- Floor of a machine cabinet; electrics and air parts are mounted on it before the hood goes over.
- Origin: middle of front edge, underside; x right, y rearward. Hood covers x ±280, y 0–379.
- Hood, M4 from below: x ±266, y 29/136/354.
- Feet, M6 studs: x ±235, y 84/344.
- Rear cover at y 379, M4: x −225/0/225, 18 up.
- Service opening x ±198, y 24–120; its hatch, M4: (±205, 22/102), (0, 17/127).
- M3 from above: board (−195/−105, 289/349); air manifold, 24 wide (−96.5, 70), (−113.5, 114); valves (−23, 149.5/239.5), (−65, 168.5/258.5).
- M4 from above: rail (−67/217, 319); driver (−170, 148/260); duct (18/218, 246); relays (25/85, 160.2/207.8).
- Power supply, threaded M3 underneath: (146/224, 169). Earth, M4 press-in stud from below: (95, 356).
- A hand reaches the board from behind, x −208 to −88.
- 50 kg with reels; on an uneven bench two feet carry 245 N each.
- 200 a year.

Twenty-two screws hold units on this floor, and twenty of them go in from above while it lies on the bench. I make it of 3 mm DC01, so the threads can be cut straight into the sheet: 3 mm holds four turns of M4 and six of M3. No loose nuts are needed. An M6 foot would find only three turns, so the feet get clinch nuts in 8.7 mm holes.

The blank is laser-cut, its rear edge is folded up 26 mm, and then it is drilled and tapped in a jig. The flange takes the rear cover's screws and stiffens the long edge. It is cut away for 120 mm, where a hand has to reach the board's plugs.

The manifold stands within the service opening. A 32 mm bridge carries it and splits the opening into windows 77 and 287 mm long. The power supply has its own threads, so it gets 3.4 mm clearance holes. Threads and earth point are masked before powder coating.

CAD program (build123d, mm):

```python
"""Base. The origin lies on the underside, 204 behind the front edge: y here is the brief's y less 204."""

from math import acos, sin, tan
from build123d import *

CLEAR = {3: 3.4, 4: 4.5, 5: 5.5, 6: 6.6, 8: 9}
CLINCH = {3: (4.2, 6.3, 1.5), 4: (5.4, 7.9, 2), 6: (8.7, 11, 4)}  # self-clinching nuts: hole, outside, height
CAB_X = 280
CAB_FRONT = -204
CAB_REAR = 175
FOOT_H = 35
BASE_T = 3
FEET = [(x, y) for x in (-235, 235) for y in (-120, 140)]
BASE_SCREWS = [(x, y) for x in (-266, 266) for y in (-175, -68, 150)]
COVER_LOW_SCREWS = [(x, 53) for x in (-225, 0, 225)]
FLOOR_HATCH, FLOOR_HATCH_SIZE, FLOOR_BRIDGE_W = (0, -132), (396, 96), 32
FLOOR_HATCH_SCREWS = [(x, y) for x in (-205, 205) for y in (-50, 30)] + [(0, -55), (0, 55)]
BOARD_NOTCH = (-208, -88)  # in the base's rear flange, for a hand to reach the plugs of the interface board
DIN_Y = 115
DIN_X0 = -75
DIN_X1 = 225
DIN_SCREWS = [(DIN_X0 + 8, DIN_Y), (DIN_X1 - 8, DIN_Y)]
SUPPLY_UNIT, DRIVER, DUCT, BOARD, EARTH = (185, -35), (-170, 0), (118, 42), (-150, 115), (95, 152)
MANIFOLD = (-105, -112)
MANIFOLD_HOLES = [(8.5, -22), (-8.5, 22)]
RELAYS, VALVES = [(85, -20), (25, -20)], [(-65, 45), (-65, -45)]  # relays: right, left; valves: rear, front
SUPPLY_HOLES, DRIVER_HOLES, DUCT_HOLES = [(-39, 0), (39, 0)], [(0, -56), (0, 56)], [(-100, 0), (100, 0)]
RELAY_HOLES, VALVE_HOLES = [(0, -23.8), (0, 23.8)], [(42, -9.5), (0, 9.5)]
BOARD_HOLES = [(x, y) for x in (-45, 45) for y in (-30, 30)]
CUT = Mode.SUBTRACT


def up(x, y, z, turn=0):
    return Pos(x, y, z) * Rot(0, 0, turn)


def rear(x, y, z, turn=0):
    return Pos(x, y, z) * Rot(-90, 0, 0) * Rot(0, 0, turn)


def on(z, spots, datum=(0, 0)):
    return [up(x - datum[0], y - datum[1], z) for x, y in spots]


def around(centre, spots):
    return [(centre[0] + x, centre[1] + y) for x, y in spots]


BASE_THREADS = {3: on(BASE_T, around(BOARD, BOARD_HOLES) + around(MANIFOLD, MANIFOLD_HOLES) + [s for valve in VALVES for s in around(valve, VALVE_HOLES)]),
                4: on(BASE_T, DIN_SCREWS + around(DRIVER, DRIVER_HOLES) + around(DUCT, DUCT_HOLES) + [s for relay in RELAYS for s in around(relay, RELAY_HOLES)])
                + on(BASE_T, around(FLOOR_HATCH, FLOOR_HATCH_SCREWS))
                + [rear(x, CAB_REAR, z - FOOT_H) for x, z in COVER_LOW_SCREWS]}


def outline(*corners, datum=(0, 0)):
    """A face through corners (x, y) or (x, y, radius)."""
    spots = [Vector(c[0] - datum[0], c[1] - datum[1]) for c in corners]
    ends = []
    with BuildSketch() as sketch:
        with BuildLine():
            for k, (spot, corner) in enumerate(zip(spots, corners)):
                if len(corner) == 2:
                    ends.append((spot, spot))
                    continue
                a, b = (spots[k - 1] - spot).normalized(), (spots[(k + 1) % len(spots)] - spot).normalized()
                half, r = acos(a.dot(b)) / 2, corner[2]
                ends.append((spot + a * (r / tan(half)), spot + b * (r / tan(half))))
                ThreePointArc(ends[-1][0], spot + (a + b).normalized() * (r / sin(half) - r), ends[-1][1])
            for k in range(len(ends)):
                if (ends[k - 1][1] - ends[k][0]).length > 1e-6:
                    Line(ends[k - 1][1], ends[k][0])
        make_face()
    return sketch.sketch


def offset_line(corners, t):
    """The line that runs t to the left of the given one."""
    spots = [Vector(*c) for c in corners]
    normals = [Vector(a.Y - b.Y, b.X - a.X).normalized() for a, b in zip(spots, spots[1:])]
    pairs = zip(normals[:1] + normals, normals + normals[-1:])
    return [tuple(spot + (m + n) * (t / (1 + m.dot(n))))[:2] for spot, (m, n) in zip(spots, pairs)]


def folded(corners, t):
    """The section of a sheet that lies left of the line, bent at an inner radius of one thickness."""
    near, far = list(corners), offset_line(corners, t)
    for k in range(1, len(corners) - 1):
        a, b, c = (Vector(*p) for p in corners[k - 1:k + 2])
        turns_left = (b - a).cross(c - b).Z > 0
        near[k], far[k] = (*near[k], t * (1 + turns_left)), (*far[k], t * (2 - turns_left))
    return outline(*near, *far[::-1])


def rectangle(x0, x1, y0, y1, r=None):
    return outline(*[(x, y, r) if r else (x, y) for x, y in ((x0, y0), (x1, y0), (x1, y1), (x0, y1))])


def extrude_z(sketch, z0, z1, mode=Mode.ADD):
    extrude(Plane.XY.offset(z0) * sketch, z1 - z0, dir=(0, 0, 1), mode=mode)


def extrude_x(sketch, x0, x1, mode=Mode.ADD):
    """The sketch is drawn in y and z."""
    extrude(Plane.YZ.offset(x0) * sketch, x1 - x0, dir=(1, 0, 0), mode=mode)


def block(x0, x1, y0, y1, z0, z1, mode=Mode.ADD):
    with Locations((x0, y0, z0)):
        Box(x1 - x0, y1 - y0, z1 - z0, align=Align.MIN, mode=mode)


def drill(places, d, depth):
    with Locations(*places):
        Cylinder(d / 2, depth, align=(Align.CENTER, Align.CENTER, Align.MAX), mode=CUT)


def tap_through(places, m, depth):
    drill(places, m, depth)


with BuildPart() as base:
    extrude_x(folded([(CAB_FRONT, 0), (CAB_REAR, 0), (CAB_REAR, 26)], BASE_T), -CAB_X + 26, CAB_X - 26)
    block(*BOARD_NOTCH, CAB_REAR - 9, CAB_REAR, 0, 26, CUT)
    extrude_z(rectangle(-CAB_X, CAB_X, CAB_FRONT, CAB_REAR - 9, 3), 0, BASE_T)
    (x, y), (w, h) = FLOOR_HATCH, FLOOR_HATCH_SIZE
    for x0, x1 in ((x - w / 2, MANIFOLD[0] - FLOOR_BRIDGE_W / 2), (MANIFOLD[0] + FLOOR_BRIDGE_W / 2, x + w / 2)):
        extrude_z(rectangle(x0, x1, y - h / 2, y + h / 2, 8), 0, BASE_T, CUT)
    drill(on(BASE_T, BASE_SCREWS), 5, BASE_T)
    drill(on(BASE_T, around(SUPPLY_UNIT, SUPPLY_HOLES)), CLEAR[3], BASE_T)
    drill(on(BASE_T, [EARTH]), 4, BASE_T)
    drill(on(BASE_T, FEET), CLINCH[6][0], BASE_T)
    for m, places in BASE_THREADS.items():
        tap_through(places, m, BASE_T)

result = base.part
```
